The rear eye of a robot's balancing cylinder swings by about 27° on a fixed pin, and something must keep it from walking off the end. The pin is 50 mm thick and has an M16 thread in its end face, which lies flush with a 50 × 80 × 40 mm bearing whose inner ring measures 65 mm over its outside; the outer ring sits in the swinging eye, flush with the floor of a recess 98 mm wide and 20 mm deep. At the bearing's far side the inner ring stands against a 62 mm collar of the pin, and the outer ring, a press fit, against a shoulder of the eye with a 72 mm bore. Allow for a side push of 1.3 kN, from a 38 kN pull that is 2° out of line, and for washing water; the yearly need is 400.

Only the inner ring stands still, so only it may be clamped. A raised face of 62 mm, inside the ring's 65 mm, covers the ring and the pin's end. A ring may be 0.12 mm narrower than its nominal 40 mm; the face then bears on the pin and leaves the ring that much play. This does no harm, as the ring still meets the face 1 mm before anything that swings meets the disc. Beyond it the disc steps back by 1 mm and clears everything that swings.

The disc is 86 mm across. It overlaps the 80 mm bearing by 3 mm all round, so if the bearing breaks up, the disc catches the outer ring and the eye with it. It isn't needed against creep of the eye along a sound bearing: outward the eye's shoulder stops that, and the other way the press fit holds, not the disc. In the 98 mm recess 6 mm remain at the rim.

One central 17.5 mm hole passes an M16 screw, for which 1.3 kN is a small load. At 8 mm thickness the disc is stiff enough under the screw's head.

It is turned from C45 bar and parted off, with the outer edge chamfered, and zinc plated against the water. A plain 62 mm washer cut from plate would be cheaper and would hold the inner ring, but wouldn't catch the eye if the bearing broke up. A plain one of 86 mm would have no step, and would rub on the outer ring.

The part in CadQuery (millimetres):

```python
"""Retainer."""

import cadquery as cq

CLEAR = {3: 3.4, 4: 4.5, 5: 5.5, 6: 6.6, 8: 9, 10: 11, 12: 13.5, 16: 17.5, 20: 22, 24: 25}


def make_round(profile):
    """Revolves (radius, height) about Z."""
    return cq.Workplane("XZ").polyline(profile).close().revolve(360, (0, 0, 0), (0, 1, 0))


RETAINER = ([(31, 0), (31, 1), (43, 1), (43, 7), (42, 8)], [(CLEAR[16] / 2, 0), (CLEAR[16] / 2, 8)])

outside, bore = RETAINER

result = make_round(outside + bore[::-1])
```
